A 700 mm hose arm stands on the 1.5 mm sheet lid of a washing robot, and the hose's 30 N at its tip must reach the lid's ends without bending the sheet. Taking the lid's front face and underside as datum, the arm's pedestal has four M5 screws 45 mm either side of the centre line, at 28 and 70 mm; a lamp with a 26 mm hexagon nut sits at 482 mm, two 56 mm wide cross ribs join from the sides at 57 mm, and the sealing gasket's inner edges are at 19 and 553 mm. The body's rim stands inside the lid with its inner faces at 16 and 556 mm and its top 4 mm down, and the lid hinges about an axis 5 mm ahead of the datum and 26.5 mm down.

The arm's moment is 30 N x 0.7 m = 21 N m. A strip of the lid alone, 124 mm wide, would see about 450 MPa. A channel of the same width in 3 mm sheet with 16 mm flanges sees about 50 MPa, so that is what I fold from 5052.

It runs from 21 to 551 mm, just inside the gasket, and is 124 mm wide so that the pedestal's screws, 90 mm apart, pass through its flat web. A 40 mm window leaves room to turn the lamp's nut.

The lower corners of the flanges are cut back by 8 mm. Without that, the front corner would swing into the body's rim as the lid opens. The cross ribs are welded on before anodising, so that the coating covers the seams as well.

CAD program (CadQuery, mm):

```python
"""Lid stiffener. A channel under the lid, from rim to rim, that takes the hose arm's moment. z = 0 is the lid's underside."""

import cadquery as cq

SIDES = (-1, 1)  # right, left
CLEAR = {3: 3.4, 4: 4.5, 5: 5.5, 6: 6.6, 8: 9}
BODY_L = 572
LAMP_Y = 482
STIFFENER_W, STIFFENER_H, STIFFENER_T, STIFFENER_END, STIFFENER_SNIPE, LAMP_WINDOW = 124, 16, 3, 21, 8, 40
SWIVEL_Y = 49
PEDESTAL_SCREWS = [(a * 45, b * 21) for a in SIDES for b in SIDES]


def bar(w, h, r):
    """Bar from end to end of the stiffener, up from its lower edge, with the upper edges rounded."""
    return (
        cq.Workplane("XY", origin=(0, STIFFENER_END, -STIFFENER_H))
        .box(w, BODY_L - 2 * STIFFENER_END, h, centered=(True, False, False))
        .edges("|Y and >Z")
        .fillet(r)
    )


channel = bar(STIFFENER_W, STIFFENER_H, 2 * STIFFENER_T).cut(
    bar(STIFFENER_W - 2 * STIFFENER_T, STIFFENER_H - STIFFENER_T, STIFFENER_T)
)
channel = channel.edges("|X and <Z").chamfer(STIFFENER_SNIPE)  # clears the rim as the lid opens
channel = (
    channel.faces(">Z")
    .workplane(origin=(0, 0, 0))
    .pushPoints([(x, SWIVEL_Y + y) for x, y in PEDESTAL_SCREWS])
    .hole(CLEAR[5])
)
channel = channel.faces(">Z").workplane(origin=(0, 0, 0)).pushPoints([(0, LAMP_Y)]).hole(LAMP_WINDOW)

result = channel
```
